The battery door in a camera's base must open with a thumbnail, shut with a push and hold when a knock puts 12 N on its free end. Measured along the door from its hinge axis (x) and inward from that axis (z), this sliding part runs in a channel 5.9 mm wide between z=-0.5 and a cover at z=1.2, and is reached through a slot 4 wide from x=26.8 to 32 in the door's skin, whose outside is at z=-1.5. A 1.5 mm coil spring ending at x=25.5 pushes it outward with 2.2 to 3.8 N; the body's opening ends at x=34.5, and the wall's inner face there is just outside z=0. Travel may be 1.2 mm, grit gets in, and we build 100,000 a year.

It slides dry against plastic and metal with grit about, so it is moulded in acetal. The body is 5.7 wide, with 0.1 mm of play per side.

The bolt reaches x=35.3, 0.8 behind the wall's edge. Drawn back 1.2, it clears the edge by 0.4. Its outer face is flat, so a load on the door cannot push it back. Its inner face has a 45° slope that rides over the edge on closing.

The 12 N acts about 0.7 mm from the shoulder on a section 5.7 x 1.1: 12 × 0.7/1.15 = 7 MPa, far below acetal's strength.

A pad, 4 x 3.6, stands in the slot and meets its ends, which sets the travel both ways. It stays 0.05 below the door's face, so it does not catch in a pocket, and has a groove 1.6 wide for the nail.

The part in CadQuery (millimetres):

```python
"""Latch. Drawn in the door's frame."""

import cadquery as cq

WALL = 1.5
KNUCKLE = 1.5
DOOR_L = 34.3
DOOR_SKIN = -0.5
DOOR_DECK = 1.2
CHANNEL = 5.9
LATCH_X = (25.5, 35.3)
THUMB_X = (28, 32)
THUMB_W = 3.6

(heel, tip), low, high = LATCH_X, DOOR_SKIN + 0.05, DOOR_DECK - 0.1
bolt, shoulder = WALL - KNUCKLE, DOOR_L - 0.1
thumb_middle = sum(THUMB_X) / 2

latch = (
    cq.Workplane("XZ")
    .polyline([(heel, low), (shoulder, low), (shoulder, bolt), (tip, bolt), (tip, bolt + 0.2), (tip - 0.9, high), (heel, high)])
    .close()
    .extrude(CHANNEL / 2 - 0.1, both=True)
)

thumb_bottom = -KNUCKLE + 0.05
thumb = (
    cq.Workplane("XY", origin=(thumb_middle, 0, thumb_bottom))
    .rect(THUMB_X[1] - THUMB_X[0], THUMB_W)
    .extrude(low - thumb_bottom)
    .edges("|Z")
    .fillet(0.5)
)

# nail groove
groove = (
    cq.Workplane("XY", origin=(thumb_middle, 0, -KNUCKLE))
    .rect(1.6, THUMB_W)
    .extrude(DOOR_SKIN - 0.1 + KNUCKLE)
)

result = latch.union(thumb).cut(groove)
```
